- We need a bar along the front edge of a granite machine base, where users can clamp light accessories at any place along it.
- Accessories hold by slot nuts: from above with a neck under 4 mm wide, from front and rear with a neck under 6 mm wide.
- Datum: the granite's top, in the middle of a straight row of four M8 threaded bushes, 315 mm apart.
- The stone's edge runs parallel to the row, 27 mm in front of it. The bar must not stand out past the edge.
- Loads are what a hand-tightened accessory brings; nothing on the machine moves over the bar.
- Clean room at 20 °C.
- 12 a year.

Clamping anywhere along the edge calls for continuous slots, and an extruded profile has them from the start. Twelve metres a year would not pay for a die, so this is 6063-T6 profile from stock, sawn to length and drilled.

The section is 50 mm wide and 30 mm high. Centred on the bushes, it ends 2 mm inside the stone's edge. Two slots with 4 mm mouths run along the top, and one with a 6 mm mouth along each side. All widen behind lips 2 mm thick, which hold the nuts.

The top slots lie 12 mm to either side of the middle. That leaves a land between them for the M8 heads, which are 13 mm across and stay 3.5 mm clear of the slots.

At 1,000 mm the bar reaches 27.5 mm beyond the outer screws. A 20 mm bore and four 4.2 mm holes run through its length.

The model, in FreeCAD:

```python
"""Slotted bar."""

import FreeCAD as App
import Part
from FreeCAD import Vector

UP = Vector(0, 0, 1)
RIGHT = Vector(0, 1, 0)


def both(*sizes, about=0):
    return sorted(about + side * size for size in sizes for side in (-1, 1))


def row(pitch, count, about=0):
    return [about + pitch * (k - (count - 1) / 2) for k in range(count)]


def grid(us, vs):
    return [(u, v) for u in us for v in vs]


def span(size):
    """A span is (from, to), or one size about zero."""
    return sorted(size) if isinstance(size, (tuple, list)) else (-size / 2, size / 2)


CLEARANCE = {3: 3.4, 4: 4.5, 5: 5.5, 6: 6.6, 8: 9, 10: 11, 12: 13.5, 16: 17.5}
BAR = (50, 1000, 30)
BAR_SCREWS = grid([0], row(315, 4))


def block(x, y, z):
    spans = [span(x), span(y), span(z)]
    return Part.makeBox(*(high - low for low, high in spans), Vector(*(low for low, _ in spans)))


def drill(places, out, diameter, depth):
    """Holes that start at the places and go in against out."""
    return [Part.makeCylinder(diameter / 2, depth, p, -out) for p in places]


width, length, height = BAR
bar = block(width, length, (0, height))
bar = bar.makeFillet(2, [e for e in bar.Edges if e.BoundBox.YLength > length / 2])

cuts = []
for side in (-1, 1):
    cuts.append(block((side * (width / 2 - 3), side * width / 2), length, both(3, about=height / 2)))
    cuts.append(block((side * (width / 2 - 8), side * (width / 2 - 2)), length, both(6, about=height / 2)))
    cuts.append(block(both(2, about=side * 12), length, (height - 3, height)))
    cuts.append(block(both(3.5, about=side * 12), length, (height - 6, height - 2)))
cuts += drill([Vector(0, length / 2, height / 2)], RIGHT, 20, length)
corners = grid(both(20.5), both(10.5, about=height / 2))
cuts += drill([Vector(x, length / 2, z) for x, z in corners], RIGHT, 4.2, length)
cuts += drill([Vector(x, y, height) for x, y in BAR_SCREWS], UP, CLEARANCE[8], height)

for tool in cuts:
    bar = bar.cut(tool)

result = bar.removeSplitter()
Part.show(result)
```
